Design one metal core for the last joint of all five digits of a robot hand, 600 a year. Origin on the joint's axis; z toward the fingertip, y toward the pad.

The joint is a fork with a 6.5 mm gap and cheeks out to 5.75 each side of centre. Its bush noses stand 3.1 apart, or 4.7 on the thumb, on a 3 mm m6 pin. On fingers, a link with a 2 mm pin works at 5.4 from the axis, y = -2.3, z = -4.9. On the thumb, a pulley lies against the frame's +x face instead, keyed by a 1.5 mm pin 3.1 from the axis, at y = -2.4, z = -2.0, with up to 1.1 N m. A notch in the -x cheek, 2.7 wide at radius 4.9, is there to limit travel: it runs from straight ahead toward the pad, through 80 degrees on the thumb and 82 on fingers.

A plastic fingertip, about 15 mm wide, goes on from z = 1 outward. Users change it with one screw, without opening the joint. It takes 10 N at z = 17.

Fingers and thumb differ only in what moves the tip, so one frame carries both sets of holes, and each digit leaves one unused. I mill it from 7075.

The joint end is a 3 mm tongue, 5.5 in radius, which fills the bushes' gap with 0.1 mm to spare. A small tail holds the link's pin.

The fingertip must not rock. It seats on a platform 10.6 x 7.5 mm at z = 9, and a tenon 3 x 5 mm runs on to z = 13.3 inside it. An M1.6 screw from the side, at z = 11.3, threads into the tenon, so it is reached with the joint whole.

The travel stop is a 2.5 mm rib that runs from the platform back into the fork's notch. Joined to the platform at its root, it is short and stiff; at the thumb's peak it meets up to 1.1 / 0.0049 = 224 N. That bends its root, 3.8 x 2.5 mm and 2.5 mm away, to about 140 MPa, well within 7075's strength.

The part in CadQuery (millimetres):

```python
"""Tip frame."""

import math
import cadquery as cq

THUMB_END = (8, 0, 80)
FRAME_R = 5.5
TONGUE_T = 3
PIN_HOLE = 2.985
STOP_R = 4.9
STOP_W = 2.5
LEAD, CORNER = 0.3, 1.3  # lead-in chamfer; milled inside corner
PLATFORM_W, PLATFORM_Y, PLATFORM_Z = 10.6, (-4, 3.5), (7.4, 9)  # the seat for the plastic fingertip
TENON_Y, TENON_TOP, TIP_SCREW = (PLATFORM_Y[0], 1), 13.3, (5, -1.5, 11.3)  # one screw from the side holds the fingertip, so a worn one is changed with the joint whole
KEY_D = 1.5
KEY_R = 3.1
ROCKER = (5.4, 205)
LINK_EYE = 3.6
DOWEL_FIT = 2.02


def polar(radius, angle):
    """(y, z) at an angle from a link's direction toward its pad."""
    return radius * math.sin(math.radians(angle)), radius * math.cos(math.radians(angle))


def knot_angle(travel):
    """Angle at which the tendon is knotted into the thumb's pulley; the key pin stands 90 degrees back from there. travel ends in the joint's least and most angle."""
    return -sum(travel[-2:]) / 2


def block(x, y, z):
    size = [b - a for a, b in (x, y, z)]
    return cq.Workplane("XY").box(*size).translate((sum(x) / 2, sum(y) / 2, sum(z) / 2))


def stop_lug(root, reach):
    """A stop's lug, which points at the joint's axis and runs on as a rib to the metal at that z."""
    w, end = STOP_W / 2, STOP_R
    return (
        cq.Workplane("YZ")
        .moveTo(-w, end)
        .threePointArc((0, end - w), (w, end))
        .lineTo(w, root - CORNER)
        .tangentArcPoint((w + CORNER, root), relative=False)
        .lineTo(3, root)
        .lineTo(3, root + 0.5)
        .lineTo(-3, root + 0.5)
        .lineTo(-3, root)
        .lineTo(-w - CORNER, root)
        .tangentArcPoint((-w, root - CORNER), relative=False)
        .close()
        .extrude(-reach)
    )


tongue = (-TONGUE_T / 2, TONGUE_T / 2)
tail = (
    cq.Workplane("YZ", origin=(-TONGUE_T / 2, 0, 0))
    .pushPoints([polar(*ROCKER)])
    .circle(LINK_EYE / 2)
    .extrude(TONGUE_T)
)  # tail for the link's pin
tenon = block(tongue, TENON_Y, (0, TENON_TOP)).edges("|X").fillet(1.5)

frame = (
    cq.Workplane("YZ", origin=(-TONGUE_T / 2, 0, 0))
    .circle(FRAME_R)
    .extrude(TONGUE_T)
    .union(block(tongue, PLATFORM_Y, (0, PLATFORM_Z[1])))
    .union(tail)
    .edges("|X")
    .filter(lambda e: abs(math.hypot(e.Center().y, e.Center().z) - FRAME_R) < 0.01 and abs(e.Center().z) > 1)
    .fillet(1.6)
    .union(tenon)
    .edges(cq.selectors.NearestToPointSelector((0, TENON_Y[1], PLATFORM_Z[1])))
    .fillet(CORNER)
    .union(block((-PLATFORM_W / 2, PLATFORM_W / 2), PLATFORM_Y, PLATFORM_Z))
    .union(stop_lug(PLATFORM_Z[0], PLATFORM_W / 2))
)

result = (
    frame.copyWorkplane(cq.Workplane("YZ", origin=(TONGUE_T / 2, 0, 0)))
    .pushPoints([(0, 0)])
    .cskHole(PIN_HOLE, PIN_HOLE + LEAD, 90, depth=TONGUE_T)
    .pushPoints([polar(KEY_R, knot_angle(THUMB_END) - 90)])
    .hole(KEY_D, TONGUE_T)
    .pushPoints([polar(*ROCKER)])
    .hole(DOWEL_FIT, TONGUE_T)
    .pushPoints([TIP_SCREW[1:]])
    .hole(1.6, TONGUE_T)
)
```
